This piece hangs a gearmotor on the side of a conveyor, below the belts' drive shaft. Taking the shaft's axis as origin, x along the conveyor and z up, the side plate that it mounts on has two 6 mm dowels, at (28, -12) and (98, 12), and M8 threads at (48, 0) and (88, 0). The shaft, 15 mm thick, passes through. The gearmotor's face lies behind, with four M6 threads on a 65 mm circle and a 17 mm output shaft. A chain links the two shafts; their centres are 164 mm apart on a line 28° from the plumb, toward +x, and the output must be able to move 2 mm closer and 8 mm further away. At the start the chain pulls with 1.8 kN. Its cover is held from behind by M5 screws at (109, -35), (109, -78) and (64, -35). Guide rails above come down to z = 44. Forty are needed a year.

The plate is flat and full of holes and slots, so it is laser-cut from 5 mm S235, then coated black.

Five parallel slots follow the line of centres, each with 10 mm of travel: four of 6.6 mm for the gearmotor's screws, and one of 26 mm for its shaft. The shaft above has a 24 mm hole. The outline wraps both sprockets, with radii of 24 and 45 mm, so that a cover can share it.

Friction under two M8 screws shouldn't have to hold the chain, so the dowels do. The pulling run passes about 35 mm from the first dowel, and the dowels are 74 mm apart. The first therefore sees at most 1.8 + 0.85 = 2.7 kN, about 100 MPa on the hole's wall.

Its hole is finished to 6.03 mm on the mill. The second dowel gets a slot of that width, pointing at the first, which forgives 1 mm of pitch error either way. Both have lead-ins.

CAD program (build123d, mm):

```python
"""Motor plate, about the drive shaft's axis: x runs along the conveyor, y up (z in the text above) and z away from the conveyor.
The face on z = 0 lies against the conveyor's side plate."""

import math
from build123d import *

SIDES = (-1, 1)  # signs, for the gearmotor's four screws
CLEAR_M8, CLEAR_M6, CLEAR_M5 = 9, 6.6, 5.5
LEAD_IN = 0.5
DRIVE_CHEEK_SCREWS = (48, 88)
PIN_D, PIN_PLAY, CHEEK_PINS = 6, 0.03, ((28, 12), (98, -12))  # two dowels in the side plate take the chain's pull from the motor plate; y points down in this list, and PLATE_PINS turns it up
PIN_FLOAT = 1  # the second lies in a slot that points at the first, so that their pitch may be out by this much either way
CHAIN_PITCH = 9.525
CHAIN_LINKS = 46
SHAFT_TEETH, MOTOR_TEETH = 10, 13
CHAIN_LEAN = 28  # line of centres from the plumb
SHAFT_PITCH_R, MOTOR_PITCH_R = (CHAIN_PITCH / 2 / math.sin(math.pi / n) for n in (SHAFT_TEETH, MOTOR_TEETH))
CENTRES = CHAIN_PITCH * (CHAIN_LINKS - (SHAFT_TEETH + MOTOR_TEETH) / 2) / 2
for _ in range(4):
    CHAIN_SPREAD = math.asin((SHAFT_PITCH_R - MOTOR_PITCH_R) / CENTRES)
    CHAIN_RUN = (CHAIN_LINKS - SHAFT_TEETH * (0.5 + CHAIN_SPREAD / math.pi) - MOTOR_TEETH * (0.5 - CHAIN_SPREAD / math.pi)) / 2  # pitches
    CENTRES = CHAIN_RUN * CHAIN_PITCH / math.cos(CHAIN_SPREAD)
CHAIN_WAY = Vector(0, -1).rotate(Axis.Z, CHAIN_LEAN)
CHAIN_TAKE_UP = (-2, 8)  # the gearbox slides in to fit the chain, and out to follow it past its wear limit of 3%, which takes 6.6
PLATE_T = 5
GUARD_TOP_R = 24
GUARD_LOW_R = 45
GUARD_CORNER_R = 8
GUARD_LOW = CHAIN_WAY * (CENTRES + CHAIN_TAKE_UP[1] / 2)  # centre of the round end, half way along the outward take-up
GUARD_RIGHT = GUARD_LOW.X + GUARD_LOW_R
GUARD_SCREWS = [(GUARD_RIGHT - inset, z) for inset, z in ((15, -35), (15, -78), (60, -35))]  # from behind, all outside the chain's loop, into which the slack run sags
PLATE_SHAFT_D, PLATE_OUTPUT_D = 24, 26
FLANGE_CIRCLE = 65


def guard_outline(inset=0):
    """About the drive shaft: round the two sprockets, with a square corner at the top right."""
    top, low, corner = GUARD_TOP_R - inset, GUARD_LOW_R - inset, GUARD_CORNER_R - inset
    right = GUARD_RIGHT - inset
    flank = Vector(-1, 0).rotate(Axis.Z, CHAIN_LEAN - math.degrees(math.asin((low - top) / GUARD_LOW.length)))
    with BuildSketch() as outline:
        with BuildLine():
            Line((right - corner, top), (0, top))
            ThreePointArc((0, top), (-top, 0), flank * top)
            Line(flank * top, GUARD_LOW + flank * low)
            ThreePointArc(GUARD_LOW + flank * low, GUARD_LOW + Vector(0, -low), (right, GUARD_LOW.Y))
            Line((right, GUARD_LOW.Y), (right, top - corner))
            RadiusArc((right, top - corner), (right - corner, top), -corner)
        make_face()
    return outline.sketch


FLANGE_HOLES = [(a * FLANGE_CIRCLE / 2 * math.sqrt(0.5), b * FLANGE_CIRCLE / 2 * math.sqrt(0.5)) for a in SIDES for b in SIDES]
PLATE_PINS = [(x, -y) for x, y in CHEEK_PINS]


def motor_plate_outline():
    outline, travel = guard_outline(), CHAIN_TAKE_UP[1] - CHAIN_TAKE_UP[0]
    with BuildSketch() as flat:
        add(outline)
        Circle(PLATE_SHAFT_D / 2, mode=Mode.SUBTRACT)
        with Locations(*[(x, 0) for x in DRIVE_CHEEK_SCREWS]):
            Circle(CLEAR_M8 / 2, mode=Mode.SUBTRACT)
        with Locations(*GUARD_SCREWS):
            Circle(CLEAR_M5 / 2, mode=Mode.SUBTRACT)
        with Locations(CHAIN_WAY * (CENTRES + sum(CHAIN_TAKE_UP) / 2)):  # slots to take up the chain
            SlotCenterToCenter(travel, PLATE_OUTPUT_D, rotation=CHAIN_LEAN - 90, mode=Mode.SUBTRACT)
            with Locations(*FLANGE_HOLES):
                SlotCenterToCenter(travel, CLEAR_M6, rotation=CHAIN_LEAN - 90, mode=Mode.SUBTRACT)
    return flat.sketch


def dowel_slot_outline():
    (x0, y0), (x1, y1) = PLATE_PINS
    with BuildSketch() as outline:
        with Locations((x1, y1)):
            SlotCenterToCenter(2 * PIN_FLOAT, PIN_D + PIN_PLAY, rotation=math.degrees(math.atan2(y1 - y0, x1 - x0)))
    return outline.sketch


outline, slot = motor_plate_outline(), dowel_slot_outline()
with BuildPart() as plate:
    extrude(outline, amount=PLATE_T)
    with Locations(PLATE_PINS[0]):
        Hole((PIN_D + PIN_PLAY) / 2)
    extrude(slot, amount=PLATE_T, mode=Mode.SUBTRACT)
    mouths = plate.faces().sort_by(Axis.Z)[0].inner_wires()
    chamfer([edge for pin in PLATE_PINS for edge in mouths.sort_by_distance(pin)[0].edges()], LEAD_IN)

result = plate.part
```
